This rotor shaft belongs to a motor built into a robot's wrist. Along the axis, z runs toward the tool from the wrist centre, in mm. Two bearings of 8 × 16 × 5 sit at z = 4.5 to 9.5 and 34 to 39; their inner rings are about 10.5 across at the face. Between them a bonded magnet ring, bore 12, spans 14.5 to 29.5. A seal sleeve, bore 8.04, fills 39 to 47. The gear's wave generator, bore 6 with a flat 0.5 deep, is bonded on at 47 to 55. A brake disc at −9.5 to −6.5 and an encoder disc at −19.5 to −14.5 have the same bore and flat. Peak torque is 0.61 N·m. The gear then thrusts on its wave generator with 43 N, toward the tool while the motor drives and back while it brakes. One per robot, 400 a year.

Parts go on from both ends, so the diameters fall from the middle outward: 11.96 mm for the magnets, 10.5 for the collars, 8.005 for the bearings and 5.98 at the ends. Each part slides freely over the steps before its own.

The magnet seat is 17 mm long and carries the whole bonded ring. The 10.5 mm collars stop the bearings and touch only their inner rings. The front 8 mm seat ends at z = 46.7, short of the sleeve's end at 47. The wave generator therefore bears on the sleeve, which passes the 43 N to the bearing's inner ring when the motor brakes. When it drives, the thrust is toward the tool, where no step holds the wave generator; its bond must. Over about π × 6 × 8 = 150 mm² that is 0.3 MPa, little for a retaining compound, and the front collar passes the pull to the same inner ring.

Both 6 mm ends have a flat 0.5 mm deep, so the discs and the wave generator can't slip round. Taken as a 5.5 mm round, such an end sees 16 × 610 / (π × 5.5³) = 19 MPa at peak torque. Plain C45 is ample. The shaft is 76.5 mm long and turned; only the two flats are milled.

The model, in build123d:

```python
"""J6 shaft."""

import math
from typing import NamedTuple
from build123d import *

WAYS = {"+X": (1, 0, 0), "-X": (-1, 0, 0), "+Y": (0, 1, 0), "-Y": (0, -1, 0), "+Z": (0, 0, 1), "-Z": (0, 0, -1)}


class Holes(NamedTuple):
    """Like holes whose mouths look toward `side` and lie at the coordinate `at`; points give the other two coordinates.
    kind: drilled, reamed or tapped through, dowel (reamed) or blind (tapped), faced (flat floor), milled, or bored (a fit, with a lead-in)."""

    side: str
    at: float
    points: list
    d: float
    depth: float
    kind: str = "drilled"

    @property
    def floor(self):
        return self.at - sum(WAYS[self.side]) * self.depth

    def centres(self, sunk=0):
        level, axis = self.at - sum(WAYS[self.side]) * sunk, "XYZ".index(self.side[1])
        return [(*p[:axis], level, *p[axis:]) for p in self.points]

    def places(self, sunk=0):
        return [Plane(c, z_dir=WAYS[self.side]).location for c in self.centres(sunk)]

    def floors(self):
        return self.places(self.depth)


class Reducer(NamedTuple):
    """A strain wave unit with crossed rollers. The output face lies on z = 0; the outer ring runs from `seat` to `length`."""

    size: int
    ratio: int
    outside: float
    ring_circle: float
    ring_screws: int
    output: float
    output_circle: float
    output_screws: int
    screw: float
    seat: float
    length: float
    boss: tuple  # the pilot at its back: diameter, height; a negative height is a recess
    shaft: float
    bore: float
    shaft_ends: tuple
    grams: tuple  # ring, output, wave generator
    nose: float = 0
    turn: tuple = (0, 0)
    pins: tuple = ()  # two drive pins in the output face: diameter, circle, turn

    @property
    def flex(self):
        return self.size * 1.27

    def ring_points(self, centre=(0, 0)):
        return ring(self.ring_circle, self.ring_screws, self.turn[0], centre)

    def output_points(self, centre=(0, 0)):
        return ring(self.output_circle, self.output_screws, self.turn[1], centre)

    def pin_holes(self, side, at, depth, kind="dowel"):
        d, circle, turn = self.pins
        return Holes(side, at, ring(circle, 2, turn), d, depth, kind)


def ring(circle, count, turn=0, centre=(0, 0)):
    angles = [math.radians(turn + k * 360 / count) for k in range(count)]
    return [(centre[0] + circle / 2 * math.cos(a), centre[1] + circle / 2 * math.sin(a)) for a in angles]


LEAD_IN = 0.5
PRESS = 0.02
SLIP = 0.04
J6_GEAR = Reducer(17, 50, 62, 56, 8, 40, 13.5, 4, 3, 11, 21, (50, 2), 12, 6, (13, 21), (205, 145, 75), nose=49, turn=(22.5, 0), pins=(3, 26, 135))
J6_SEAT = 40
J6_HOUSING_FLANGE = 3
J6_HOUSING_BACK = 2.5
J6_SHIELD = 4
J6_STATOR, J6_END_TURNS, J6_AIR = (38, 22, 15), (33, 24, 3), 2  # outside, bore, length; the least distance from the windings to metal
J6_MAGNETS, J6_BEARING, J6_SEAL, J6_SPRING = (21, 12), (8, 16, 5), (10, 16, 4), (12.5, 15.7, 0.8)  # outside, bore; a 688
J6_BRAKE = (35, 14)
J6_ENCODER = (35, 14)
J6_FACE = J6_SEAT + J6_HOUSING_FLANGE + J6_SHIELD + J6_GEAR.length
SHAFT_END, SHAFT_FLAT = 6, 0.5


def turned(points, plane=Plane.XY):
    """The profile (radius, height) turned about the plane's normal."""
    with BuildPart() as part:
        with BuildSketch(Plane(plane.origin, plane.x_dir, -plane.y_dir)):
            with BuildLine():
                Polyline(*points, close=True)
            make_face()
        revolve(axis=Axis(plane.origin, plane.z_dir))
    return part.part


def block(x0, x1, y0, y1, z0, z1):
    return Solid.make_box(x1 - x0, y1 - y0, z1 - z0, Plane((x0, y0, z0)))


def stepped(steps, inside=False, lead=LEAD_IN):
    """The line (radius, z) along such steps, with a chamfer on every edge that stands out."""
    points, way = [], -1 if inside else 1
    for k, (d, start, end) in enumerate(steps):
        r = d / 2
        for z, other, run in ((start, steps[k - 1][0] if k else None, 1), (end, steps[k + 1][0] if k + 1 < len(steps) else None, -1)):
            proud = other is None or (d - other) * way > 2.4 * lead
            points += [(r - way * lead, z), (r, z + run * lead)][::run] if proud else [(r, z)]
    return points


def round_piece(outside, inside=(), lead=LEAD_IN):
    bore = stepped(inside, True, lead) if inside else [(0, outside[0][1]), (0, outside[-1][2])]
    return turned(stepped(outside, False, lead) + bore[::-1])


def flat_on(d, start, end, play=0):
    """What a flat takes off a shaft, or leaves standing in its hub."""
    return block(d / 2 - SHAFT_FLAT + play, d / 2 + 1, -d / 2 + 0.5, d / 2 - 0.5, start, end)


J6_SHIELD_AT = J6_SEAT + J6_HOUSING_FLANGE
J6_GEAR_AT = J6_SHIELD_AT + J6_SHIELD
J6_BRAKE_AT = J6_HOUSING_BACK - J6_BRAKE[1]
J6_ENCODER_AT = J6_BRAKE_AT - J6_ENCODER[1]
J6_REAR_BEARING = J6_HOUSING_BACK + 1.2 + J6_SPRING[2]  # it floats, and a wave washer takes up the play of both bearings
J6_FLOOR = J6_REAR_BEARING + J6_BEARING[2]
J6_CORE = J6_FLOOR + J6_AIR + J6_END_TURNS[2]  # where the stator's laminations begin
J6_CAP = (32, 6)
J6_SEAL_AT = J6_GEAR_AT - J6_GEAR.boss[1] - J6_SEAL[2]
J6_CAP_TOP = J6_SEAL_AT + J6_SEAL[2]
J6_CAP_AT = J6_CAP_TOP - J6_CAP[1]
J6_FRONT_BEARING, J6_SEATS = J6_CAP_AT - J6_BEARING[2], J6_BEARING[0] + PRESS / 4
J6_SHAFT_STEPS = [(SHAFT_END - PRESS, J6_ENCODER_AT + 4, J6_HOUSING_BACK), (J6_SEATS, J6_HOUSING_BACK, J6_FLOOR), (10.5, J6_FLOOR, J6_CORE - 1),
                  (J6_MAGNETS[1] - SLIP, J6_CORE - 1, J6_CORE + J6_STATOR[2] + 1), (10.5, J6_CORE + J6_STATOR[2] + 1, J6_FRONT_BEARING), (J6_SEATS, J6_FRONT_BEARING, J6_GEAR_AT - 0.3),
                  (SHAFT_END - PRESS, J6_GEAR_AT - 0.3, J6_FACE - J6_GEAR.shaft_ends[0])]
J6_SHAFT_FLATS = [(SHAFT_END, *J6_SHAFT_STEPS[k][1:]) for k in (0, -1)]

with BuildPart() as part:
    add(round_piece(J6_SHAFT_STEPS, lead=0.3))
    add([flat_on(*flat) for flat in J6_SHAFT_FLATS], mode=Mode.SUBTRACT)

result = part.part
```
